Every shift, someone slides the battery tray out through the left wall of a warehouse tow vehicle. Please design the door that closes this opening.

- Wall: flat, 1.5 mm steel.
- Opening: 228 mm wide, from the base's top edge up to 208 mm, with 10 mm corner radii. It has no sill; the base's ledge stands out 13 mm below the door.
- Threads: four M5 clinch nuts, flush in the wall, on 248 mm across by 144 mm up. Their middle lies 111 mm above the base's top.
- Screws: knurled thumb screws with 20 mm heads.

The door comes off completely and is handled with bare hands. It carries no load, but should keep dust and fingers out and must not scrape the ledge. The vehicle works indoors; 60 doors a year.

With four nuts already in the wall and no load to carry, a flat plate is enough; folds or hinges would add nothing. It is laser-cut from 1.5 mm DC01 to match the wall, and powder-coated.

It measures 272 by 220 mm. That covers the opening by 22 mm at each side, which takes in the screws, and by 13 mm at the top. The lower edge hangs 1 mm above the base's ledge, so the door closes the bottom without scraping it.

The four 5.5 mm holes sit 12 mm from the side edges, so the 20 mm heads stay within the plate. The corners are rounded to 8 mm. Since bare hands hold this plate by its rim each shift, the cut edges are brushed to a 0.3 mm break before coating, which also helps the powder to cover them.

CAD program (CadQuery, mm):

```python
"""Battery door, drawn lying flat: x runs across the wall, y up and z outward.
The origin is the middle of its back, 111 mm above the base's top."""

import cadquery as cq

SKIN = 1.5
CLEAR = {3: 3.4, 4: 4.5, 5: 5.5, 6: 6.6, 8: 9}  # clearance holes, ISO 273 medium
EDGE_BREAK = 0.3
DOOR = (272, 220)
DOOR_SCREWS = (248, 144)

brushed = True

door = cq.Workplane("XY").rect(*DOOR).extrude(SKIN).edges("|Z").fillet(8)
if brushed:
    door = door.faces("|Z").edges().chamfer(EDGE_BREAK)

# The screw holes stay as cut.
door = (
    door.faces(">Z")
    .workplane(origin=(0, 0, 0))
    .rarray(*DOOR_SCREWS, 2, 2)
    .hole(CLEAR[5])
)

result = door
```
